- Job: the sliding valve ring in the socket half of a dry-break coolant coupling. Shut, it fills the gap between a fixed stem and the body; a nose pushes it back to open.
- Datum: its front face, flat against the nose's 14.3 mm face.
- Body: bore 16, narrowing to 14.6 (edge broken 0.1) at 3.4 behind the face; this step stops the sleeve. An O-ring sized for 14.3 mm seals on the outside in front of it.
- Stem: head 9.5 mm, plain for 3.6 behind the face, then tapering to a 4 mm shank. A 9.5 × 1.5 O-ring, carried by the sleeve, must grip it for the first 1.75 mm of travel.
- Spring: 13.8 outside, 1.1 wire, 27.9 long when shut; its far end is 32.2 behind the face. 21 to 31 N.
- Travel 14.2 mm, 4,000 times.
- Water-glycol, 60 °C, copper in the loop, 20.7 bar test; coolant needs 44 mm².
- 50,000 a year.

Two seals run on this ring, one outside and one inside, so its sealing diameter, skirt and groove are turned in one holding, from 316 bar.

The front is 14.3 mm, the same as the nose, so the body's O-ring crosses from one to the other without a change of diameter. Its edge is rounded 0.4.

The inner groove is centred 1.75 behind the face. The stem's plain head ends at 3.6, so the seal holds for 1.85 mm of travel. A 12.15 groove squeezes the cord about 13% once fitted.

Inside the O-ring, about 9.1 across, 52 mm² is left round the shank, enough for the coolant.

Behind, an 8 mm skirt guides the sleeve. At 15.85 in a 16 bore it has play enough to pass the coolant that it displaces. Its shoulder takes the test thrust, 90 mm² × 2.07 MPa = 186 N, at about 10 MPa.

The skirt's 14.2 pocket takes the spring, with its floor 4.3 behind the face, as the spring's length asks.

The model, in FreeCAD:

```python
"""Sleeve."""

import math

import FreeCAD as App
import Part
from FreeCAD import Vector

EDGE = 0.2  # edge break
CHAMFER = 0.3  # the bore's rear edge, where the stem enters
SEAL_EDGE, GROOVE_EDGE = 0.15, 0.1  # the bore's front edge, which a seal passes, and the shoulder's rim; edges of the seal's groove
NOSE_D = 14.3
VALVE_LAND, VALVE_GROOVE_W = 0.8, 1.9  # land behind the face, and width of the groove behind it
TIP_R = 0.4
SLEEVE_L, SLEEVE_BORE, SLEEVE_GROOVE_D = 3.4, 9.6, 12.15
SLEEVE_SKIRT_D, SLEEVE_SKIRT_L = 15.85, 8  # with play enough to pass the coolant that it displaces
SLEEVE_POCKET_D, SLEEVE_SEAT_L = 14.2, 4.3
SLEEVE_ALL = SLEEVE_L + SLEEVE_SKIRT_L


def half_section(*corners):
    """Half section of a turned piece, from (diameter, z) corners."""
    points = [Vector(d / 2, 0, z) for d, z in corners]
    return Part.Face(Part.makePolygon(points + points[:1]))


def rims(piece, *places):
    """The circular edges at (diameter, z)."""
    return [
        e for e in piece.Edges
        if isinstance(e.Curve, Part.Circle)
        and any(abs(2 * e.Curve.Radius - d) < 0.001 and abs(e.Curve.Center.z - z) < 0.001 for d, z in places)
    ]


def seal_groove(face_d, floor_d, z, width):
    """What an O-ring groove with broken edges takes out of a shaft or bore."""
    wall_d = face_d + math.copysign(2 * GROOVE_EDGE, floor_d - face_d)
    return half_section(
        (face_d, z - GROOVE_EDGE), (wall_d, z), (floor_d, z), (floor_d, z + width),
        (wall_d, z + width), (face_d, z + width + GROOVE_EDGE),
    ).revolve(Vector(0, 0, 0), Vector(0, 0, 1), 360)


sleeve = half_section(
    (SLEEVE_BORE, 0), (NOSE_D, 0), (NOSE_D, -SLEEVE_L), (SLEEVE_SKIRT_D, -SLEEVE_L),
    (SLEEVE_SKIRT_D, -SLEEVE_ALL), (SLEEVE_POCKET_D, -SLEEVE_ALL), (SLEEVE_POCKET_D, -SLEEVE_SEAT_L),
    (SLEEVE_BORE, -SLEEVE_SEAT_L),
).revolve(Vector(0, 0, 0), Vector(0, 0, 1), 360)
sleeve = sleeve.makeFillet(TIP_R, rims(sleeve, (NOSE_D, 0)))
sleeve = sleeve.makeChamfer(SEAL_EDGE, rims(sleeve, (SLEEVE_BORE, 0), (SLEEVE_SKIRT_D, -SLEEVE_L)))
sleeve = sleeve.makeChamfer(EDGE, rims(sleeve, (SLEEVE_SKIRT_D, -SLEEVE_ALL), (SLEEVE_POCKET_D, -SLEEVE_ALL)))
sleeve = sleeve.makeChamfer(CHAMFER, rims(sleeve, (SLEEVE_BORE, -SLEEVE_SEAT_L)))
sleeve = sleeve.cut(seal_groove(SLEEVE_BORE, SLEEVE_GROOVE_D, -VALVE_LAND - VALVE_GROOVE_W, VALVE_GROOVE_W))

result = sleeve
Part.show(result)
```
